Two mast antennas stand beside the frame of a spraying aircraft, one on each side. One bracket design must serve both.

The frame's side beam has an upright web between two ledges. Heights are from the beam's underside, distances from the web's outer face.

- The web is free from 18 to 70 mm. Above and below it the ledges stand out by 15 mm.
- Two M5 screws enter the web at heights of 30 and 48 mm, one above the other.
- The mast's axis lies 7 mm ahead of the screws on both sides of the aircraft.
- The mast weighs 70 g and is 147 mm tall. Its foot is 42 mm across, with an M12 stud 12 mm long and a 6 mm nut. It must stand upright, clear of the upper ledge.
- In handling, someone may pull its tip with 50 N.
- Downwash, vibration, chemicals. 12,000 a year.

An angle of 4 mm sheet does this job with one bend. 5052-H32 bends without cracking at an inside radius of 4 mm and resists the weather once anodised.

The upright leg runs from 19 to 69 mm and so fits between the ledges. The shelf's top is at 69 mm. The mast's hole is 37 mm from the web: half the foot takes 21 mm, which leaves 1 mm to the ledge.

Left and right need mirrored offsets. Instead of two parts I pierce two pairs of screw holes, 7 mm to either side of the middle, and each side uses one pair.

The worst pull bends the upright at its upper holes: 50 N × about 168 mm = 8.4 N m. There (36 − 11) mm of width remains, with a section modulus of 67 mm³, so the stress is 126 MPa. That is below the yield of the sheet. The shelf's outer corners have a 10 mm radius for the sake of hands.

The part in OpenSCAD (millimetres):

```openscad
// Antenna bracket. x counts from the web's inner face, so the outer face is x = 3; z counts from the beam's underside, and the mast's axis is at y = 0.

$fn = 96;
eps = 0.01;

BOTH = [1, -1];

SIDE_WEB = 3;
JOINT_Y = 145;
ANTENNA_X = 40;
ANTENNA_Y = 152;
ANTENNA_SHELF = 69;
ANTENNA_T = 4;
ANTENNA_W = 36;
ANTENNA_FOOT = 19;
ANTENNA_SCREW_ZS = [30, 48];

TIP_R = 10;
FOOT_R = 3;

// Two pairs, so that a bracket fits either side.
antenna_screws = [for (s = BOTH, z = ANTENNA_SCREW_ZS) [s * (ANTENNA_Y - JOINT_Y), z]];

t = ANTENNA_T;
x = SIDE_WEB;
z = ANTENNA_SHELF;
tip = ANTENNA_X + ANTENNA_W / 2;

// Side view: x across, z up the sheet; both radii of the bend share a centre.
module profile() {
    difference() {
        hull() {
            translate([x + 2 * t, z - 2 * t]) circle(2 * t);
            polygon([[x, ANTENNA_FOOT], [tip, ANTENNA_FOOT], [tip, z]]);
        }
        hull() {
            translate([x + 2 * t, z - 2 * t]) circle(t);
            polygon([[x + t, ANTENNA_FOOT - eps], [tip + eps, ANTENNA_FOOT - eps], [tip + eps, z - t]]);
        }
    }
}

// Top view: x across, y up the sheet, with the shelf's tip rounded.
module shelf_outline() {
    hull() {
        for (s = BOTH)
            translate([tip - TIP_R, s * (ANTENNA_W / 2 - TIP_R)]) circle(TIP_R);
        translate([x - eps, -ANTENNA_W / 2]) square([t, ANTENNA_W]);
    }
}

// Front view: y across, z up the sheet, with the web's foot rounded.
module web_outline() {
    hull() {
        for (s = BOTH)
            translate([s * (ANTENNA_W / 2 - FOOT_R), ANTENNA_FOOT + FOOT_R]) circle(FOOT_R);
        translate([-ANTENNA_W / 2, z - t]) square([ANTENNA_W, t + eps]);
    }
}

module bracket() {
    difference() {
        intersection() {
            rotate([90, 0, 0])
                linear_extrude(ANTENNA_W, center = true) profile();
            translate([0, 0, ANTENNA_FOOT - eps])
                linear_extrude(z - ANTENNA_FOOT + 2 * eps) shelf_outline();
            translate([x - eps, 0, 0])
                rotate([90, 0, 90])
                    linear_extrude(tip - x + 2 * eps) web_outline();
        }
        translate([ANTENNA_X, 0, z - t - eps])
            cylinder(d = 12.5, h = t + 2 * eps);
        for (at = antenna_screws)
            translate([x - eps, at[0], at[1]])
                rotate([0, 90, 0])
                    cylinder(d = 5.5, h = t + 2 * eps);
    }
}

bracket();
```
